A tilting wrist head is driven from one side. On the other side it needs a pivot, and a drive shaft must pass through that pivot into the head's grease room.

Positions are along the tilt axis, from the wrist's mid-plane.

- Head: face at 35 mm, 35 mm bore, six M3 threads on a 42.5 mm circle.
- Fork bearing: 50 × 65 × 7, from 42 to 49 mm. Its inner ring is tight on this piece.
- Drive shaft bearings: 10 × 19 × 5 from 31 to 36 mm, and 8 × 16 × 5 from 53 to 58 mm. Their inner rings are tight on the shaft.
- A 10 × 16 × 4 lip seal sits between them.
- A belt pulley turns beyond 63 mm.
- Radial load is about 0.5 kN, with the head swinging ±120°.
- Grease must not pass inside or outside.

One per robot, 300 a year.

Everything here is round and shares one axis, so the piece is turned from C45 bar. Steel suits the 2 mm wall between the screw holes and the fork bearing's seat, and takes a ground bearing diameter.

Outside, a 34.96 mm spigot centres it in the head and carries a small O-ring. The 50.015 mm seat runs from the head's face to a 54 mm collar, which stops the fork bearing at 49 mm. Beyond the collar the body narrows to a 26 mm nose round the outer shaft bearing.

The six screws pass through 17 mm of steel from the collar's face, inside the bearing's seat, so they can be driven with the fork bearing already in place.

Inside, both shaft bearing seats are 0.02 mm over size. The rings are tight on the shaft and must slide here as it goes in. The second seat is 0.1 mm deeper than its bearing needs, so the pair isn't squeezed. The lip seal has its own 16 mm seat behind the inner bearing.

The part in build123d (millimetres):

```python
"""Trunnion."""

import math
from collections import namedtuple
from functools import cache
from build123d import *

def top(z, x=0, y=0):
    return Plane((x, y, z), (1, 0, 0), (0, 0, 1))


def polar(radius, angle, about=(0, 0)):
    return about[0] + radius * math.cos(math.radians(angle)), about[1] + radius * math.sin(math.radians(angle))


def circle_of(pcd, count, start=0):
    return [polar(pcd / 2, start + 360 * k / count) for k in range(count)]


PITCH = {2: 0.4, 3: 0.5, 4: 0.7, 5: 0.8, 6: 1, 8: 1.25, 10: 1.5, 16: 2}
CLEAR = {2: 2.4, 3: 3.4, 4: 4.5, 5: 5.5, 6: 6.6, 8: 9, 10: 11, 16: 18}
CENTRE = ((0, 0),)
LEAD_IN = 0.8
SLIP = 0.04  # a spigot is this much under its bore
PLAY = 0.1
SNUG = 0.015
RING_SLIP = 0.02
PORT_PITCH, PORT_THREAD = 1, 11  # grease ports, for DIN 906 M10 x 1 plugs
Holes = namedtuple("Holes", "kind face d depth at", defaults=[CENTRE])


def eased(points):
    """A chain of (u, v, size) corners as (u, v, radius) steps: a positive size chamfers the corner, a negative one rounds it."""
    steps = []
    for before, p, after in zip([None, *points], points, [*points[1:], None]):
        size = p[2] if len(p) > 2 else 0
        if not size:
            steps.append((p[0], p[1], 0))
            continue
        corner = Vector(*p[:2])
        a, b = (Vector(*before[:2]) - corner).normalized(), (Vector(*after[:2]) - corner).normalized()
        reach = size if size > 0 else -size / math.tan(math.radians(a.get_angle(b)) / 2)
        start, end = corner + a * reach, corner + b * reach
        steps += [(start.X, start.Y, 0), (end.X, end.Y, 0 if size > 0 else math.copysign(size, b.cross(a).Z))]
    return steps  # a positive radius turns left


def closed(points):
    """The steps round a closed outline."""
    return eased([points[-1][:2], *points, points[0][:2]])[1:-1]


def anticlockwise(points):
    area = sum(a[0] * b[1] - b[0] * a[1] for a, b in zip(points, [*points[1:], points[0]]))
    return list(points) if area > 0 else list(points)[::-1]


def outline(points):
    """A sketch inside a closed chain of corners."""
    steps = closed(anticlockwise(points))
    with BuildSketch() as sketch:
        with BuildLine():
            for a, b in zip([steps[-1], *steps], steps):
                if b[2]:
                    RadiusArc(a[:2], b[:2], -b[2])
                elif math.dist(a[:2], b[:2]) > 1e-6:
                    Line(a[:2], b[:2])
        make_face()
    return sketch.sketch.face()


def turned(outside, inside=()):
    """A body about z from its outside and its bore, each a list of (diameter, z, chamfer or -radius) with z rising."""
    inside = inside or [(0, outside[0][1]), (0, outside[-1][1])]
    with BuildPart() as part:
        revolve(Plane.XZ * outline([(p[0] / 2, *p[1:]) for p in (*outside, *inside[::-1])]), Axis.Z)
    return part.part


def put(face, shape, mode=Mode.ADD, at=CENTRE):
    """Adds a feature to the part in hand, or cuts it, at each point of a face."""
    add([face.location * Pos(*p) * shape for p in at], mode=mode)


def cut(*groups):
    """Machines groups of holes into the part in hand."""
    for kind, face, d, depth, at in groups:
        if kind == "spot":
            wall = [(d, 0), (d, depth)]
        elif kind == "tap":
            wall = [(d - PITCH[d], -depth - 2 * PITCH[d]), (d - PITCH[d], -depth), (d, -depth), (d, 0)]
        elif kind == "port":
            wall = [(0, -depth - 0.3 * (d - PORT_PITCH)), (d - PORT_PITCH, -depth), (d - PORT_PITCH, -PORT_THREAD), (d, -PORT_THREAD), (d, 0)]
        elif kind == "bore":
            wall = [(d, -depth), (d, -LEAD_IN), (d + 2 * LEAD_IN, 0)]
        else:
            wall = [(d, -depth), (d, 0)]
        put(face, turned(wall), Mode.SUBTRACT, at)


FINE_DEPTH = 0.8
FINE_W = 1.4
Groove = namedtuple("Groove", "d z depth width", defaults=[FINE_DEPTH, FINE_W])  # for an O-ring or a circlip: the spigot's size, and the groove's middle
CHEEK_SEAT_Y = 42
HEAD_Y = 35
TRUNNION_PILOT = 35
J5_SUPPORT = (50, 65, 7)  # ball bearing in the far cheek
TRUNNION_PATTERN = circle_of(42.5, 6, 30)
TRUNNION_Y, TRUNNION_END, TRUNNION_FACE = 31, 58, 52
CROSS_BEARING = (8, 16, 5)
GEAR_BEARING = (10, 19, 5)
CROSS_SEAL = (GEAR_BEARING[0], 16, 4)


def cut_grooves(*grooves):
    """Turns the grooves of O-rings and circlips into the part in hand."""
    for d, z, depth, width in grooves:
        put(top(z - width / 2), washer(d - 2 * depth, d + 1, width), Mode.SUBTRACT)


SUPPORT_END = CHEEK_SEAT_Y + J5_SUPPORT[2]
TRUNNION_OUT = [(TRUNNION_PILOT - SLIP, TRUNNION_Y, 0.5), (TRUNNION_PILOT - SLIP, HEAD_Y), (J5_SUPPORT[0] + SNUG, HEAD_Y, 0.5), (J5_SUPPORT[0] + SNUG, SUPPORT_END), (54, SUPPORT_END), (54, TRUNNION_FACE, 0.5), (26, TRUNNION_FACE, -1), (26, TRUNNION_END, 0.5)]
GEAR_BEARING_END, CROSS_SEAL_Y, CROSS_BEARING_Y = TRUNNION_Y + GEAR_BEARING[2], 41, TRUNNION_END - CROSS_BEARING[2]
TRUNNION_IN = [(GEAR_BEARING[1] + RING_SLIP, TRUNNION_Y, 0.4), (GEAR_BEARING[1] + RING_SLIP, GEAR_BEARING_END), (CROSS_SEAL[1], GEAR_BEARING_END, 0.3), (CROSS_SEAL[1], CROSS_SEAL_Y), (13, CROSS_SEAL_Y),
               (13, CROSS_BEARING_Y - 1), (14, CROSS_BEARING_Y - 1), (14, CROSS_BEARING_Y - PLAY), (CROSS_BEARING[1] + RING_SLIP, CROSS_BEARING_Y - PLAY), (CROSS_BEARING[1] + RING_SLIP, TRUNNION_END, 0.4)]
TRUNNION_HOLES = Holes("drill", top(TRUNNION_FACE), CLEAR[3], TRUNNION_FACE - HEAD_Y, TRUNNION_PATTERN)
TRUNNION_GROOVE = Groove(TRUNNION_PILOT, TRUNNION_Y + 2)


@cache
def washer(bore, outside, thickness):
    return turned([(outside, 0), (outside, thickness)], [(bore, 0), (bore, thickness)])


with BuildPart() as part:
    add(turned(TRUNNION_OUT, TRUNNION_IN))
    cut_grooves(TRUNNION_GROOVE)
    cut(TRUNNION_HOLES)

result = part.part
```
